In a gear hobbing machine, V-belts take the main motor's power to the gearbox. This is the wheel on the gearbox's input shaft.
- Power: 4 kW. The motor turns at 1,440 rpm with a pulley of 85 mm datum diameter; the shaft must turn at 680 rpm.
- Belts: four SPZ side by side, 12 mm apart.
- Datum: the shaft's shoulder, formed by a bearing's inner ring of 40 mm. It lies flush with the end of a fixed 90 mm sleeve.
- The middle of the belts runs 27 mm out from the datum.
- Shaft: 28 mm, 36 mm long from the datum, with a key 8 x 7 x 32. A 36 mm washer is drawn onto its end.
- Room: a wall 73 mm from the datum; a parallel sleeve of 76 mm diameter with its axis 135 mm away.
- 60 a year.

The speeds fix the datum diameter: 85 x 1,440 / 680 = 180 mm. That makes the rim 184 mm across and 52 wide, which passes the neighbouring sleeve by 5 mm.

The sides of the grooves enclose 38°, which SPZ belts need on a pulley over 80 mm. At 36° they would be 2° too narrow, and the belts would bear mostly on their upper edges. The grooves are 8.5 mm wide at the datum diameter and 11 mm deep.

A solid disc would carry about 3.4 kg of idle iron, so I cast the pulley in grey iron with one side dished. An 18 mm web remains, and more than 9 mm of rim under the grooves. The web stays as cast in the dish; its back is turned along with the rim's face, as it runs only 1 mm from the fixed sleeve. Chills under the rim help it to set sound where the grooves are turned.

The hub is 37 mm long, 1 mm more than the shaft, so the washer pulls on the hub. On the bearing side a 40 mm face stands 1 mm proud. It touches only the inner ring and keeps the web off the fixed sleeve.

Torque is 4,000 / 71.2 = 56 N m, or 4 kN at the key. Over 24 x 3 mm of its side that is 56 MPa. The keyway is broached.

The part in OpenSCAD (millimetres):

```openscad
// Input pulley. z = 0 lies in the middle of the belts; the datum, the shaft's shoulder, is at z = -27, and z runs toward the shaft's end.

$fn = 180;
eps = 0.01;

LEAD_IN = 0.5;
SEAT = 28;
HUB = 37;
KEY_W = 8;
KEYWAY_DEEP = 3.3;
REACH = 96;
INPUT_PULLEY = 180;
BELTS = 4;
BELT_PITCH = 12;
SPEED_WALL = 387;
BELT_Y = 264;

function unit(v) = v / norm(v);

// The arc of radius r that rounds corner b between its neighbours a and c.
function rounded(a, b, c, r, steps = 24) =
    let (
        u = unit(a - b),
        v = unit(c - b),
        half = acos(u * v) / 2,
        centre = b + unit(u + v) * r / sin(half),
        from = b + u * r / tan(half) - centre,
        to = b + v * r / tan(half) - centre,
        start = atan2(from.y, from.x),
        sweep = (atan2(to.y, to.x) - start + 540) % 360 - 180
    )
    [for (i = [0 : steps])
        let (t = start + sweep * i / steps)
        centre + r * [cos(t), sin(t)]];

// A bore on z with a lead-in at each end.
module round_bore(start, end, d = SEAT) {
    r = d / 2;
    rotate_extrude()
        polygon([
            [0, start - eps],
            [r + LEAD_IN, start - eps],
            [r + LEAD_IN, start],
            [r, start + LEAD_IN],
            [r, end - LEAD_IN],
            [r + LEAD_IN, end],
            [r + LEAD_IN, end + eps],
            [0, end + eps]
        ]);
}

module keyed_bore(start, end, d = SEAT, width = KEY_W, deep = KEYWAY_DEEP) {
    round_bore(start, end, d);
    translate([0, -width / 2, start - eps])
        cube([d / 2 + deep, width, end - start + 2 * eps]);
}

// An SPZ pulley rim of datum diameter d, centred on z = 0. Its grooves enclose 38 degrees, for d over 80.
module vee_rim(d, count) {
    r = d / 2 + 2;
    half = (count - 1) * BELT_PITCH / 2 + 8;
    grooves = [
        for (k = [0 : count - 1], g = [[0, -4.94], [11, -1.15], [11, 1.15], [0, 4.94]])
            [r - g[0], (k - (count - 1) / 2) * BELT_PITCH + g[1]]
    ];
    rotate_extrude()
        polygon(concat([[0, -half], [r, -half]], grooves, [[r, half], [0, half]]));
}

INPUT_HUB = SPEED_WALL - REACH - BELT_Y;
WEB_R = 4;
PULLEY_WEB = [[30, HUB - INPUT_HUB], [32, -8], [70, -8], [72, 30]];

module web_recess() {
    p = PULLEY_WEB;
    rotate_extrude()
        polygon(concat(
            [[0, HUB - INPUT_HUB], p[0]],
            rounded(p[0], p[1], p[2], WEB_R),
            rounded(p[1], p[2], p[3], WEB_R),
            [p[3], [0, 30]]
        ));
}

module input_pulley() {
    difference() {
        union() {
            difference() {
                vee_rim(INPUT_PULLEY, BELTS);
                web_recess();
            }
            translate([0, 0, -INPUT_HUB])
                cylinder(d = 40, h = 5);
        }
        keyed_bore(-INPUT_HUB, HUB - INPUT_HUB);
    }
}

input_pulley();
```
